Twelve of these windings, one on each stator tooth, make a servo motor's field; a phase has four in series, 76 turns in all, and carries 10.7 A continuously and nearly three times that for seconds. The insulated tooth is 11 mm wide and 94 mm long, plus a round cap of 5.6 mm at each end, with 11 mm of radial room from 39.8 mm off the shaft axis, and the next tooth stands at 30° with its own winding in the shared slot. Both ends must leave at the rear and pass a 1.6 mm circuit board lying 17 mm behind the 90 mm core; 240,000 are wound a year.

Seventy-six turns over four coils make 19 each. I wind them from 1.4 mm enamelled copper, 1.54 mm² in section, so 10.7 A means 7 A/mm². A coil takes about 4.6 m of wire, or 0.05 ohm, and loses some 6 W cold.

The turns lie in three layers of seven, six and six at 1.5 mm pitch. The upper layers leave out the place nearest the bore, where the slot is narrowest. That keeps about 2.4 mm between neighbouring coils.

The wire starts at the bottom of the first layer and ends on top of the third, on the tooth's other side. The two ends are therefore well apart and neither has to cross the winding. Both run straight back for 20 mm past the core, through the board and 1.4 mm beyond it for soldering. Half circles join the straight runs, so the wire never bends sharply over the tooth's ends.

CAD program (CadQuery, mm):

```python
"""Stator coil.

x points to the motor's rear, from 2 mm in front of the core; z points outward along the tooth, from the first turn's centre, 40.7 mm off the shaft axis.
"""

import cadquery as cq

SHEETS = 180
SHEET_T = 0.5
CORE_L = SHEETS * SHEET_T
OVERHANG = 2
LINER_L = CORE_L + 2 * OVERHANG
WIRE_D = 1.4
ENAMEL_T = 0.03
WIRE_PITCH = 1.5
FIRST_LAYER = 6.3
LAYERS = (range(7), range(6, 0, -1), range(1, 7))  # the places of the turns along the tooth
OUTER_CHEEK = (53.4, 22, 17)
BOARD_T = 1.6
LEAD_TIP = 1.4


def coil_runs():
    """The straight runs of a coil wound about z, in winding order, each as (start, end); half circles join them."""
    turns = [(layer, place) for layer, places in enumerate(LAYERS) for place in places]
    lead = OVERHANG + CORE_L + OUTER_CHEEK[2] + BOARD_T + LEAD_TIP
    rear = [lead, *[LINER_L + (a[0] + b[0]) * WIRE_PITCH / 2 for a, b in zip(turns, turns[1:])], lead]
    runs = []
    for (layer, place), before, after in zip(turns, rear, rear[1:]):
        y, z = FIRST_LAYER + layer * WIRE_PITCH, place * WIRE_PITCH
        runs += [
            (cq.Vector(before, -y, z), cq.Vector(0, -y, z)),
            (cq.Vector(0, y, z), cq.Vector(after, y, z)),
        ]
    return runs


runs = coil_runs()
edges = [cq.Edge.makeLine(*runs[0])]
for (start, end), (onward, onward_end) in zip(runs, runs[1:]):
    edges.append(cq.Edge.makeTangentArc(end, end - start, onward))
    edges.append(cq.Edge.makeLine(onward, onward_end))
path = cq.Wire.assembleEdges(edges)

result = (
    cq.Workplane(cq.Plane(origin=runs[0][0], xDir=(0, 1, 0), normal=(-1, 0, 0)))
    .circle(WIRE_D / 2 + ENAMEL_T)
    .sweep(path, transition="transformed")
)
```
